Four quadcopter arms are each held by a single M3 screw, and something at the centre must stop them swinging about it. That is this part.

It lies between two floor plates 6 mm apart, on an M3 screw at the datum (0, 0). The arm screws are at (±25, ±22), y toward the tail. Front arms point 8.3° forward of straight sideways, rear arms 53.5° back. Each arm's root is 10 wide and ends 15 mm inward of its screw, in a slot 4.4 wide and 5 deep with a round bottom. The arms are lowered on from above.

Peak motor torque is 0.2 N m about the vertical at each arm. Swing at the screws must stay small, because the propellers pass each other by under 4 mm. One per machine, 1,000 a year.

A flat piece can lock all four arms if it grows a finger into each slot. The fingers are 4.3 wide, which leaves 0.05 a side: close enough to hold the angle, loose enough to assemble. Their tips are round to follow the slot bottoms.

The torque gives 0.2 / 0.0125 = 16 N on a finger. At its root that is 16 x 5 / (6 x 4.3² / 6) = 4 MPa, so phenolic laminate is ample. At 6 mm thick it fills the space between the floors.

It is routed from sheet. The hollows beside each finger have a radius of 1.6, so a 2.5 mm cutter can run round them. A 0.3 chamfer on the top edges leads the arms in as they come down. A neck 9 wide joins the front pair of fingers to the rear pair, and the 3.2 centre hole lies behind it, where the piece is wider.

The model, in CadQuery:

```python
"""Arm key. Its four fingers keep the arms from swinging about their screws."""

import math
import cadquery as cq

FRONT_MOTOR = (100, -33)
REAR_MOTOR = (90, 110)
ARM_SCREW = (25, 22)  # mirrored both ways
ARM_T = 6
M3_CLEAR = 3.2
ARM_W = 10
ROOT_L, FORK_DEPTH, FORK_W = 15, 5, 4.4  # from the arm screw inward
LOCK_PLAY = 0.05  # round the key
EDGE_BREAK = 0.3
INSIDE_R = 1.6  # smallest hollow in 6 mm sheet
FRONT_HEADING = math.degrees(math.atan2(FRONT_MOTOR[1] + ARM_SCREW[1], FRONT_MOTOR[0] - ARM_SCREW[0]))
REAR_HEADING = math.degrees(math.atan2(REAR_MOTOR[1] - ARM_SCREW[1], REAR_MOTOR[0] - ARM_SCREW[0]))
FRONT_ARM_L = math.dist(FRONT_MOTOR, (ARM_SCREW[0], -ARM_SCREW[1]))
REAR_ARM_L = math.dist(REAR_MOTOR, ARM_SCREW)
FRONT_ARM = cq.Location(cq.Vector(*FRONT_MOTOR, 0), cq.Vector(0, 0, 1), FRONT_HEADING)
REAR_ARM = cq.Location(cq.Vector(*REAR_MOTOR, 0), cq.Vector(0, 0, 1), REAR_HEADING)


def point(place, u, v):
    """Where a point of a placed piece lies in the product."""
    return (place * cq.Location(cq.Vector(u, v, 0))).toTuple()[0]


def outline(corners):
    """A closed wire through corners (x, y, radius)."""
    points = [cq.Vector(x, y, 0) for x, y, _ in corners]
    sketch = cq.Workplane("XY")
    for i, (_, _, r) in enumerate(corners):
        corner = points[i]
        back = (points[i - 1] - corner).normalized()
        ahead = (points[(i + 1) % len(points)] - corner).normalized()
        half_angle = back.getAngle(ahead) / 2
        trim = r / math.tan(half_angle)
        start, end = corner + back * trim, corner + ahead * trim
        middle = corner + (back + ahead).normalized() * (r / math.sin(half_angle) - r)
        sketch = sketch.lineTo(start.x, start.y) if i else sketch.moveTo(start.x, start.y)
        sketch = sketch.threePointArc((middle.x, middle.y), (end.x, end.y))
    return sketch.close()


def both_halves(half):
    """The corners of a right half, and their mirror image."""
    return half + [(-x, y, r) for x, y, r in reversed(half) if x]


def both_sides(side):
    return side + [(u, -v, r) for u, v, r in reversed(side)]


def key_finger(arm, length):
    """The key's corners against one fork."""
    end, side, gap = -length - ROOT_L - LOCK_PLAY, ARM_W / 2, FORK_W / 2 - LOCK_PLAY
    half = [(end, -side, 0.6), (end, -gap, INSIDE_R), (end + FORK_DEPTH, -gap, gap - 0.1)]
    return [(*point(arm, u, v)[:2], r) for u, v, r in both_sides(half)]


half = key_finger(FRONT_ARM, FRONT_ARM_L) + [(4.5, -12, 3), (4.5, -4.5, 3)] + key_finger(REAR_ARM, REAR_ARM_L) + [(0, 6, 6)]
result = (
    outline(both_halves(half))
    .extrude(ARM_T)
    .faces(">Z")
    .workplane(origin=(0, 0, 0))
    .hole(M3_CLEAR)
    .faces(">Z")
    .edges()
    .chamfer(EDGE_BREAK)  # leads the arms in
)
```
